- Job: the side door of a robot's base, which also carries the small circuit board with the back-up cells. A fitter opens it to change a cell.
- All positions count from the window's centre.
- The base has a window of 76 x 62 mm, with a foam seal in a seat round it out to 86 x 72 mm.
- The flat pad is 104 x 90 mm, with M4 threads at (±44, ±37).
- The board is 72 x 58 mm with M3 holes at (±32, ±25). It should sit about 6 mm inside the pad's face and come out with the door.
- Surroundings: dust and splashes, IP54, visible from outside, painted orange like the base.
- Need: 300 a year.

One sheet serves as door and as carrier. It is 2 mm S235, 102 x 88 mm with 6 mm corners, so it covers the foam's seat by 8 mm on each side and stays 1 mm inside the pad's edge. It lands on metal outside the foam. Four 4.5 mm holes take the M4 screws.

The board stands on four blind self-clinching standoffs, 8 mm long. They pass through the 2 mm sheet and hold the board 6 mm inside. Being blind, they leave no leak and no screw head outside, and mild steel is soft enough to flow into their undercut. Their 4.2 mm holes are drilled in a jig, because the clinch accepts only 0.08 mm over size. The outline and the screw holes are cut by laser. The outline and the screw holes are then deburred, as hands hold the panel, but the standoffs' holes stay sharp, as the clinch needs that metal. The standoffs are pressed in before the panel is powder coated, with their threads plugged, because a coat of some 0.06 mm on the wall would narrow their holes to about 4.1 mm and keep them out.

The model, in CadQuery:

```python
"""Battery panel."""

import cadquery as cq


def corners(x, y):
    return (x, y), (-x, y), (-x, -y), (x, -y)


THICK = 2
PANEL_SCREWS = corners(44, 37)
PANEL_SCREW_HOLE_D = 4.5
BOARD_SCREWS = corners(32, 25)
STANDOFF_D = 4.2  # drilled, as the clinch allows 0.08 over size

result = (
    cq.Workplane("XY")
    .box(102, 88, THICK, centered=(True, True, False))
    .edges("|Z")
    .fillet(6)
    .faces(">Z")
    .workplane(origin=(0, 0, THICK))
    .pushPoints(PANEL_SCREWS)
    .hole(PANEL_SCREW_HOLE_D)
    .faces(">Z")
    .workplane(origin=(0, 0, THICK))
    .pushPoints(BOARD_SCREWS)
    .hole(STANDOFF_D)
)
```
